On the operating shaft of a three-pole switch, two cranks push the moving contacts through pairs of links.

- Shaft: 14 mm steel bar. The crank is fixed to it for good and turns about 60 degrees with it.
- Links: one on each side of the crank, turning on a 5 mm tubular rivet, 31 mm from the shaft's axis.
- Load: 2.0 kN at the rivet, nearly square to the crank. A single crank may have to carry all of it.
- A mounting plate lies 23 mm behind the shaft's axis.
- Dry and indoors, switched a few times a year.
- Quantity: 8,000 a year.

At 8,000 a year a blanking die pays for a flat part, and the crank needs nothing but an outline and two holes. It is 3 mm S235, which welds readily to the shaft and is painted with it.

The outline is a band drawn round a 13 mm hub radius and a 7 mm nose radius, so it is widest where the bending is greatest. At the shaft's edge the stress is 1,970 N x 23.9 mm / 284 mm³ = about 166 MPa. The rivet bears with 2,020 / (3 x 5) = 135 MPa. Both stay below the steel's yield point of 235 MPa.

The nose is centred 3 mm beyond the rivet hole. That leaves 7 mm of metal at the tip and 5 mm at the sides, enough for the punch not to distort it. The shaft hole is 14.2 mm, so the crank slides along the bar to its place before welding. The hub clears the plate by 10 mm.

The model, in OpenSCAD:

```openscad
// Inner crank.

$fn = 96;

PLAY = 0.2;
SHAFT_D = 14;
HUB_R = 13;
INNER_T = 3;
INNER_THROW = 31;
INNER_NOSE = 34;
INNER_NOSE_R = 7;
LINK_RIVET = 5;

eps = 0.01;

module hole(x, d) {
    translate([x, 0, -eps])
        cylinder(d = d, h = INNER_T + 2 * eps);
}

difference() {
    linear_extrude(INNER_T)
        hull() {
            circle(HUB_R);
            translate([INNER_NOSE, 0])
                circle(INNER_NOSE_R);
        }
    hole(0, SHAFT_D + PLAY);
    hole(INNER_THROW, LINK_RIVET + PLAY);
}
```
